We need the piece that holds a 13.1 kg fuse cutout on its crossarm and earths the middle of its porcelain post. One end is cemented into the porcelain post, the other bolted down.

Measure from the middle of the post's socket, at the cement's surface. The socket is an oval 21 mm high, 26 wide and 58 deep; it runs forward and 20° downward. The crossarm bracket's level face, on which the piece rests, is 4 mm above that point. Its upright M12 bolt stands 54 mm behind.

A loadbreak tool can pull 200 N straight down, far out in front. With the cutout's own weight that bends the piece by about 86 N m just in front of the bolt. The falling fuse holder also sends a jolt of up to 145 N m, which the crossarm and the post's inertia soften.

It stays outdoors for decades, with its root in mortar. Yearly need: 20,000.

A level tab and a root sloping 20° have to be one piece that bends rather than breaks. Drop-forged S355 gives that in one blow sequence, and 20,000 a year pays for the dies.

The tab is 32 × 7 mm. Under the tool and the weight its rounded section sees 86,000 / 251 = 343 MPa, just below the 355 at which S355 yields; 6 mm would bend. The whole 145 N m would bend it too, so the fall must be tested on the utility's own bracket. A 14 mm hole takes the M12 bolt.

The 16.5 mm root is 55 mm long and leaves 2.25 mm of mortar above and below. Three pairs of scallops, 2 mm deep, key it against pull and twist. Its end is chisel-shaped and the tab's sides have 6° of draft, so that it leaves the dies.

It is galvanised, and the root is painted, because wet mortar attacks zinc.

The model, in CadQuery:

```python
"""Centre insert. The tab lies level, along -x from the knee.

The origin is the knee, 20.7 mm behind and 7.5 mm above the middle of the socket at the cement's surface.
"""

import cadquery as cq

LEAN = 20
ROOT_LENGTH = 55
ROD_D = 16.5
FORGE_DRAFT = 6
TAB_KNEE, TAB_LENGTH, TAB_W, TAB_T = 22, 50, 32, 7
TAB_HOLE, TAB_HOLE_AT = 14, 33  # for the M12 bolt of a crossarm bracket


def root(reach):
    """An insert's rod along x, cemented where x < 0; the scallops key it against pull and twist."""
    profile = (
        cq.Sketch()
        .polygon([
            (-ROOT_LENGTH, 0),
            (reach + 6, 0),
            (reach + 6, 3),
            (reach, ROD_D / 2),
            (-ROOT_LENGTH, ROD_D / 2),
            (-ROOT_LENGTH, 0),
        ])
        .vertices(cq.selectors.NearestToPointSelector((reach, ROD_D / 2, 0)))
        .fillet(4)
        .reset()
    )
    rod = cq.Workplane("XY").placeSketch(profile).revolve(360, (0, 0, 0), (1, 0, 0))
    scallops = (
        cq.Workplane("XZ")
        .center(-ROOT_LENGTH / 2, 0)
        .rarray(11, ROD_D + 6, 3, 2)
        .circle(5)
        .extrude(ROD_D, both=True)
    )
    # chisel end, which leaves the dies
    chisel = (
        cq.Workplane("XZ")
        .center(-ROOT_LENGTH, 0)
        .polyline([(0.5, 0), (6, 9), (-1, 9), (-1, -9), (6, -9)])
        .close()
        .extrude(ROD_D, both=True)
    )
    return rod.cut(scallops).cut(chisel)


outline = cq.Sketch().rect(TAB_LENGTH + 1, TAB_W).vertices().fillet(10).reset()

tab = (
    cq.Workplane("XY")
    .center((1 - TAB_LENGTH) / 2, 0)
    .placeSketch(outline)
    .extrude(TAB_T / 2, taper=FORGE_DRAFT)
    .faces(">Z")
    .edges()
    .fillet(1.5)
    .mirror("XY", union=True)
)
rod = (
    root(TAB_KNEE - 1)
    .translate((-TAB_KNEE, 0, 0))
    .rotate((0, 0, 0), (0, 1, 0), 180 + LEAN)
)
hole = (
    cq.Workplane("XY")
    .center(-TAB_HOLE_AT, 0)
    .circle(TAB_HOLE / 2)
    .extrude(TAB_T, both=True)
)

result = tab.union(rod).cut(hole)
```
